On each pedal of a leg trainer an upright holds a calf cuff, so that a paralysed leg can't fall sideways. It lies flat on the inner face of a steel pedal plate. From the upper fixing point, the datum, a second M5 fixing is available 58 mm straight below. The upper screw comes through the plate from outside, and the lower one from the stem's side.

The cuff hangs on two M6 bolts, 32 apart, and its middle must be settable from 176 to 206 mm above the datum. Toward the toe, a pivot flange of 31 mm radius is centred 49 across and 11 below the datum, and the tip of a 4 mm screw can stand out 12.5 across and 45 below. The leg puts up to 29 Nm on the stem every turn, in the plate's plane. A padded sleeve slips over it. 300 a year.

The moment acts in the plane of the plate, so a flat strip on edge to it is stiff where it matters. I laser-cut it from 6 mm S355, 30 mm wide, and zinc plate it. At the upper hole 29 Nm gives only about 32 MPa; the stronger steel is reserve for a leg that leans across the thin direction.

One screw would let the strip turn, so both are used: 58 mm apart, they take the moment as a pair of 500 N forces. The upper one also bears the calf's push, up to 165 N with the cuff at its lowest, so 665 N in all. Below, the strip narrows to a tail 16 mm wide. It passes the screw tip by about 2.5 mm; at full width it would lie over it. Above, the edge clears the pivot flange by 3 mm.

The upper hole is tapped M5, because its screw comes from the plate's side; the lower is a 5.5 mm clearance hole. One slot, 6.6 mm wide and 65 mm between end centres, takes both cuff bolts and gives 33 mm of adjustment.

The model, in build123d:

```python
"""Calf stem, flat, with its y up. The upper hole, the brief's datum, lies at y = 22."""

from functools import cache
from math import acos, sin, tan
from build123d import *

CLEAR = {3: 3.4, 4: 4.5, 5: 5.5, 6: 6.6, 8: 9, 10: 11}  # ISO 273 clearance holes
CUT = Mode.SUBTRACT
STEM_W = 30
STEM_T = 6
STEM_BOLT_S = 22
STEM_SLOT = (180, 245)
STEM_PITCH, STEM_TAIL_W = 58, 16  # the stem's tail runs down behind the plate, past the tip of the 4 mm screw, to its own lower screw, so that the two screws grip against the calf's push
STEM_SCREW_S = STEM_BOLT_S - STEM_PITCH


def moved_in(corners, by, closed=True):
    """Corners (x, y, radius) with every side moved to its left."""
    points, out = [Vector(*c[:2]) for c in corners], []
    for k, p in enumerate(points):
        before = (p - points[k - 1]).normalized() if closed or k else None
        after = (points[(k + 1) % len(points)] - p).normalized() if closed or k < len(points) - 1 else before
        before = after if before is None else before
        mitre = Vector(-before.Y - after.Y, before.X + after.X) / (1 + before.dot(after))
        radius = corners[k][2] - (by if before.cross(after).Z > 0 else -by) if corners[k][2:] else 0
        out.append(((p + mitre * by).X, (p + mitre * by).Y, *([radius] if radius > 0 else [])))
    return out


def outline(corners, plane=Plane.XY, inset=0):
    """A face from corners (x, y) or (x, y, radius), facing along the plane's normal."""
    if sum(a[0] * b[1] - a[1] * b[0] for a, b in zip(corners, [*corners[1:], corners[0]])) < 0:
        corners = corners[::-1]
    corners = moved_in(corners, inset)
    points, turns, edges = [Vector(*c[:2]) for c in corners], [], []
    for k, p in enumerate(points):
        back, on = (points[k - 1] - p).normalized(), (points[(k + 1) % len(points)] - p).normalized()
        if corners[k][2:]:
            r, half = corners[k][2], acos(back.dot(on)) / 2
            turns.append((p + back * r / tan(half), p + (back + on).normalized() * (r / sin(half) - r), p + on * r / tan(half)))
        else:
            turns.append((p,))
    for turn, following in zip(turns, [*turns[1:], turns[0]]):
        if len(turn) == 3:
            edges.append(Edge.make_three_point_arc(*turn))
        if (following[0] - turn[-1]).length > 1e-6:
            edges.append(Edge.make_line(turn[-1], following[0]))
    return Face(Wire(edges)).transform_shape(plane.reverse_transform)


@cache
def make_calf_stem():
    flank = [(STEM_TAIL_W / 2, STEM_SCREW_S - STEM_TAIL_W / 2, 6), (STEM_TAIL_W / 2, STEM_SCREW_S / 2, 8), (STEM_W / 2, 0, 8), (STEM_W / 2, STEM_SLOT[1] + 10, 8)]
    with BuildPart() as p:
        with BuildSketch():
            add(outline([*flank, *[(-x, s, r) for x, s, r in flank[::-1]]]))
            with Locations((0, STEM_SCREW_S)):
                Circle(CLEAR[5] / 2, mode=CUT)
            with Locations((0, STEM_BOLT_S)):
                Circle(2.5, mode=CUT)
            with Locations((0, sum(STEM_SLOT) / 2)):  # sets the cuff's height
                SlotCenterToCenter(STEM_SLOT[1] - STEM_SLOT[0], CLEAR[6], 90, mode=CUT)
        extrude(amount=STEM_T)
    return p.part


result = make_calf_stem()
```
